Four tubular struts brace the tail boom and the frame of an unmanned helicopter. Each needs a fitting at both ends, so the yearly need is 320.

Datum: the axis of the M6 bolt that holds the fitting.

- The strut is aluminium tube, 20 mm outside with a 1.5 mm wall. It starts 24 mm from the bolt.
- The fitting lies flat against one side of a metal plate or lug. The tube's axis runs parallel to that plate, 4 mm off its face.
- The plate reaches up to 14.5 mm past the bolt toward the tube, which must not touch it.
- On the other side of the bolt, the nearest fold or tube leaves 16 mm.
- The hardest landing puts up to 1,200 N into a strut, as a push or, on the rebound, a pull.
- Outdoor use with vibration, and as light as is sensible.

The fitting is a round plug at one end and a flat tongue at the other, so I turn it from 20 mm bar in 6061-T6 and mill two flats.

The tongue is 8 mm thick, centred on the tube's axis, which puts its face 4 mm off, against the plate. The flats run 18 mm toward the tube, so the full round starts 3.5 mm beyond the plate's edge. The other end stops 9 mm past the bolt, clear of the fold.

A 16.9 mm spigot, 30 mm long, is bonded into the tube with 0.05 mm of glue all round. Its surface is about 1,590 mm², so 1,200 N gives only 0.75 MPa, and no rivet has to weaken the thin tube. Beside the 6.6 mm bolt hole the tongue sees about 50 MPa, mostly from the 4 mm offset.

The spigot itself carries little, so it can be hollow: a 12 mm bore removes weight from all eight.

The model, in CadQuery:

```python
"""Strut end."""

import cadquery as cq

CLEAR = {3: 3.4, 4: 4.5, 5: 5.5, 6: 6.6, 8: 9, 10: 11, 12: 13}

TONGUE_T = 8
STRUT_D, STRUT_WALL, STRUT_NECK = 20, 1.5, 24  # from the bolt to the tube
STRUT_SPIGOT, STRUT_END_BORE = 30, 12


def make_strut_end():
    top = STRUT_NECK + STRUT_SPIGOT
    spigot_r = STRUT_D / 2 - STRUT_WALL - 0.05
    end = (
        cq.Workplane("XZ")
        .polyline([
            (0, -9),
            (STRUT_D / 2 - 4, -9),
            (STRUT_D / 2, -9 + 4),
            (STRUT_D / 2, STRUT_NECK),
            (spigot_r, STRUT_NECK),
            (spigot_r, top - 1),
            (spigot_r - 1, top),
            (0, top),
        ])
        .close()
        .revolve(360, (0, 0), (0, 1))
    )
    cheeks = (
        cq.Workplane("XY")
        .pushPoints([(s * (TONGUE_T / 2 + 5), 0) for s in (1, -1)])
        .box(10, 36, 36)
    )
    bolt_hole = cq.Workplane("YZ").circle(CLEAR[6] / 2).extrude(TONGUE_T / 2, both=True)
    bore = (
        cq.Workplane("XZ")
        .polyline([
            (0, top),
            (STRUT_END_BORE / 2, top),
            (STRUT_END_BORE / 2, STRUT_NECK),
            (0, STRUT_NECK - 0.3 * STRUT_END_BORE),
        ])
        .close()
        .revolve(360, (0, 0), (0, 1))
    )
    return end.cut(cheeks).cut(bolt_hole).cut(bore)


result = make_strut_end()
```
